Twenty of these a year join a ducted thruster to a boat's hull, under water.

Datum: middle of the flat seat on the hull, x along the thruster's shaft, z away from the hull. The seat is 138 mm long, and reaches 23 mm to one side of the x axis and 28 mm to the other. It has M4 threads at x = ±57, 8 mm deep. The duct's square pad, 28 mm wide, faces the seat at z = 8, with M3 threads on a 19 mm square. The duct covers x up to 27 mm from the middle; water streams past beyond it. The M4 screws go in from outside, after the duct is on.

The thruster pushes 21 N along x at z = 57. Ashore, the boat may rest on this one duct: that tips the joint about the x axis with 6.0 N m and presses it on the seat with 76 N.

The pad's height sets the thickness: 8 mm under the duct. Beyond x = ±27 the plate is crowned down to 5 mm at its tips, to leave the water a smooth path.

Sintered PA12 needs neither a mould nor supports for twenty curved pieces. The outline is an oval, 132 x 40 mm, and the width does the work. Ashore the plate tips on its edge, 20 mm from the screws, which then pull with 6,000 / 20 - 76 = 224 N together, or 112 N each. The weakest section is at the pad screws, where their heads leave 26 mm of width: 112 x 47.5 / (26 x 8² / 6) = 19 MPa. PA12 bears about 45.

The four M3 screws are countersunk from the hull side, so the plate lies flat on its seat. The M4 heads are sunk from outside, with 3 mm of plate below their cones.

CAD program (OpenSCAD, mm):

```openscad
// Thruster bracket. z = 0 lies on the hull.

$fn = 96;

BOTH = [-1, 1];
M3_CLEAR = 3.4;
M4_CLEAR = 4.5;
M3_SINK = 6.72;  // heads of ISO 10642
M4_SINK = 8.96;
DUCT_FRONT = 27;
PAD_PITCH = 19;
BRACKET_L = 132;
BRACKET_W = 40;
BRACKET_T = 8;
BRACKET_TIP_T = 5;
BRACKET_HOLES = 114;
BRACKET_SCREW_Z = 5.2;

eps = 1;
end = BRACKET_L / 2;

// radius of an arc from half its chord and its rise
function arc_r(half, rise) = (half * half + rise * rise) / (2 * rise);

// arc that bulges toward dir, its crest at reach from the origin;
// the last point is left to the next arc
function bulge(reach, half, rise, dir) =
    let (r = arc_r(half, rise), a = asin(half / r))
    [for (i = [0:$fn - 1])
        let (t = dir - a + 2 * a * i / $fn)
        (reach - r) * [cos(dir), sin(dir)] + r * [cos(t), sin(t)]];

module outline() {
    side_rise = BRACKET_W / 2 - 9;
    polygon(concat(
        bulge(end, 9, 6, 0),
        bulge(BRACKET_W / 2, end - 6, side_rise, 90),
        bulge(end, 9, 6, 180),
        bulge(BRACKET_W / 2, end - 6, side_rise, 270)
    ));
}

// side view, crowned toward both tips
module crown() {
    r = arc_r(end - DUCT_FRONT, BRACKET_T - BRACKET_TIP_T);
    a = asin((end + eps - DUCT_FRONT) / r);
    hull()
        for (s = BOTH)
            scale([s, 1])
                polygon(concat(
                    [[end + eps, 0], [0, 0], [0, BRACKET_T]],
                    [for (i = [0:$fn])
                        let (t = a * i / $fn)
                        [DUCT_FRONT + r * sin(t), BRACKET_T - r + r * cos(t)]]
                ));
}

// 90 degree countersink, its head at z = 0 and open upward
module sink_hole(clear, sink) {
    rotate_extrude()
        polygon([
            [0, -BRACKET_T - eps],
            [clear / 2, -BRACKET_T - eps],
            [clear / 2, -(sink - clear) / 2],
            [sink / 2, 0],
            [sink / 2, BRACKET_T],
            [0, BRACKET_T]
        ]);
}

difference() {
    intersection() {
        translate([0, 0, -eps])
            linear_extrude(BRACKET_T + 2 * eps)
                outline();
        rotate([90, 0, 0])
            linear_extrude(BRACKET_W + 2 * eps, center = true)
                crown();
    }
    for (sx = BOTH, sy = BOTH)
        translate([sx * PAD_PITCH / 2, sy * PAD_PITCH / 2, 0])
            rotate([180, 0, 0])
                sink_hole(M3_CLEAR, M3_SINK);
    for (s = BOTH)
        translate([s * BRACKET_HOLES / 2, 0, BRACKET_SCREW_Z])
            sink_hole(M4_CLEAR, M4_SINK);
}
```
